Needed, 400 a year: a double-acting piston that turns a spindle by sliding 13 mm. Distances in mm run rearward from the housing's front joint.

- Bore 24; end walls at 2.3 and 42. Keep 0.5 or more free at each end.
- Air enters at 20 and 40.5. The bore is a sound seal track only between 22 and 38.9.
- Spindle: right-hand helix, four starts, lead 26, 14 across, root 10.6, from 7.8 to 22.7; ahead of it a 10.4 neck from 2.3, behind it a 9.99 track from 24. With the piston at its front end, one of the spindle's grooves is centred on the key's side at 11.55.
- A fixed key on one side, 6 wide, from 2.5 to 22, stops rotation. Its flat face is 8.6 from the axis.
- At 8 bar: 299 N thrust, 83 N side force from the key.
- A ring magnet, 19 x 14 x 2, must ride at the rear end.
- A split guide ring, 24 x 22 x 2.5 with a 7 mm gap, is available.

Piston and nut are one piece of phosphor bronze, which slides well on a steel helix and needs no joint between them. Nut, band groove and seal grooves are turned in one chucking.

The piece is 25.6 mm long and starts at 2.8. The nut takes the first 15 mm. At the rear end 6.9 mm of helix still engages: 299 N / 62 mm² = 4.8 MPa. Its grooves run out in a chamber, vented by a 2.5 mm cross hole.

A 7 mm collar at the front has a keyway 6.06 wide with a flared mouth. The guide ring on the collar takes the side force, so the head, at 23.6 mm, stays 0.2 off the bore. A second keyway opposite lets air past the ring.

The outer seal sits 20.7 from the front. It therefore runs between 23.5 and 38.5, inside the sound track. Between collar and head the skirt is cut down to 16.6, which gives the front inlet's air room for most of the travel and saves weight.

The part in CadQuery (millimetres):

```python
"""Swivel piston. Piston and nut in one piece of bronze. The band on its collar takes the key's side force, and its head stays 0.2 clear of the bore.

Drawn about z, which runs rearward from the piston's front face: z = 0 is 2.8 behind the housing's front joint at the front end of travel. The key lies toward +x."""

from math import radians, tan
import cadquery as cq

LEAD_IN, EDGE = 0.4, 0.3
GROOVE_W = 2
GROOVE_H = 1.3
SWIVEL_BORE = 24
PILOT_L = 2.3
SHOE_W = 6
TRACK_D = 9.99
RUNOUT_FROM = PILOT_L
HELIX_FROM = 7.8
LEAD = 26
STARTS = 4
FLANK_ANGLE = 15
FLANK_PLAY = 0.1
HELIX_D, HELIX_ROOT_D, NUT_BORE, NUT_ROOT_D = 14, 10.6, 11, 14.4
HELIX_PITCH = LEAD / STARTS
HELIX_MEAN_D = (HELIX_D + NUT_BORE) / 2
PISTON_Y, PISTON_L, PISTON_D = 2.8, 25.6, 23.6
COLLAR_D, COLLAR_L, SKIRT_D, SKIRT_L = 23, 7, 16.6, 19.8
NUT_L, CHAMBER_D, CHAMBER_TO, VENT_D = 15, 14.6, 20.5, 2.5
TRACK_HOLE, PISTON_SEAL_AT, TRACK_SEAL_AT = 10.2, 20.7, 21.5
KEYWAY_W, KEYWAY_FLOOR = SHOE_W + 0.06, 8.4
BAND_BORE = 22
BAND_W = 2.5
BAND_AT = 0.9
BAND_PLAY = 0.1
MAGNET_L = 2
MAGNET_SEAT_D = 13.9


def turned(profile):
    """Revolves a profile of (diameter, distance) about z."""
    points = [(d / 2, s) for d, s in profile]
    return cq.Workplane("XZ").polyline(points).close().revolve(360, (0, 0, 0), (0, 1, 0))


def ring(d_from, d_to, at, width):
    return cq.Workplane("XY", origin=(0, 0, at)).circle(d_to / 2).circle(d_from / 2).extrude(width)


HELIX_START = (RUNOUT_FROM + HELIX_FROM) / 2
NUT_START = HELIX_START + HELIX_PITCH / 2 - PISTON_Y
ROOT_W = (HELIX_PITCH + FLANK_PLAY) / 2 - (HELIX_MEAN_D - HELIX_ROOT_D) * tan(radians(FLANK_ANGLE))


def helical_groove(root_d, open_d, start):
    """One turn of a groove of the helix, from +x at start."""
    open_w = ROOT_W + abs(open_d - root_d) * tan(radians(FLANK_ANGLE))
    path = cq.Wire.makeHelix(LEAD, LEAD, HELIX_MEAN_D / 2, center=cq.Vector(0, 0, start))
    return (
        cq.Workplane("XZ")
        .polyline([
            (root_d / 2, start - ROOT_W / 2),
            (open_d / 2, start - open_w / 2),
            (open_d / 2, start + open_w / 2),
            (root_d / 2, start + ROOT_W / 2),
        ])
        .close()
        .sweep(path, isFrenet=True)
    )


PISTON_HEAD_TO, VENT_AT = PISTON_L - MAGNET_L, (NUT_L + SKIRT_L) / 2
PISTON_OUTSIDE = [(COLLAR_D - 2 * EDGE, 0), (COLLAR_D, EDGE), (COLLAR_D, SKIRT_L), (PISTON_D, SKIRT_L + EDGE), (PISTON_D, PISTON_HEAD_TO - EDGE)]
PISTON_BACK = [(PISTON_D - 2 * EDGE, PISTON_HEAD_TO), (MAGNET_SEAT_D, PISTON_HEAD_TO), (MAGNET_SEAT_D, PISTON_L - EDGE), (MAGNET_SEAT_D - 2 * EDGE, PISTON_L)]
PISTON_INSIDE = [(NUT_BORE + 2 * LEAD_IN, 0), (NUT_BORE, LEAD_IN), (NUT_BORE, CHAMBER_TO), (TRACK_HOLE, CHAMBER_TO + LEAD_IN), (TRACK_HOLE, PISTON_L)]
KEYWAY_FLANK = [(KEYWAY_W / 2 + LEAD_IN, 0), (KEYWAY_W / 2, LEAD_IN), (KEYWAY_W / 2, COLLAR_L)]

end = (NUT_L + CHAMBER_TO) / 2
groove = helical_groove(NUT_ROOT_D, NUT_BORE - LEAD_IN, end - LEAD)
piston = (
    turned(PISTON_OUTSIDE + PISTON_BACK + PISTON_INSIDE[::-1])
    .cut(ring(SKIRT_D, SWIVEL_BORE, COLLAR_L, SKIRT_L - COLLAR_L))
    .cut(ring(BAND_BORE, SWIVEL_BORE, BAND_AT, BAND_W + BAND_PLAY))
    .cut(ring(SWIVEL_BORE - 2 * GROOVE_H, SWIVEL_BORE, PISTON_SEAL_AT, GROOVE_W))
    .cut(ring(TRACK_D, TRACK_D + 2 * GROOVE_H, TRACK_SEAL_AT, GROOVE_W))
    # The nut's grooves run out in a chamber, which the vent opens to the air in front of the head
    .cut(ring(TRACK_HOLE, CHAMBER_D, NUT_L, CHAMBER_TO - NUT_L))
)
for i in range(STARTS):
    angle = 360 * (end - NUT_START) / LEAD + 360 * i / STARTS
    piston = piston.cut(groove.rotate((0, 0, 0), (0, 0, 1), angle))
vent = cq.Workplane("YZ", origin=(-SKIRT_D, 0, VENT_AT)).circle(VENT_D / 2).extrude(2 * SKIRT_D)
piston = piston.cut(vent)
# Two keyways with flared mouths: one runs on the key, the other lets the air past the band
for side in (1, -1):
    keyway = (
        cq.Workplane("YZ", origin=(side * KEYWAY_FLOOR, 0, 0))
        .polyline(KEYWAY_FLANK + [(-y, z) for y, z in reversed(KEYWAY_FLANK)])
        .close()
        .extrude(side * SWIVEL_BORE / 2)
    )
    piston = piston.cut(keyway)

result = piston
```
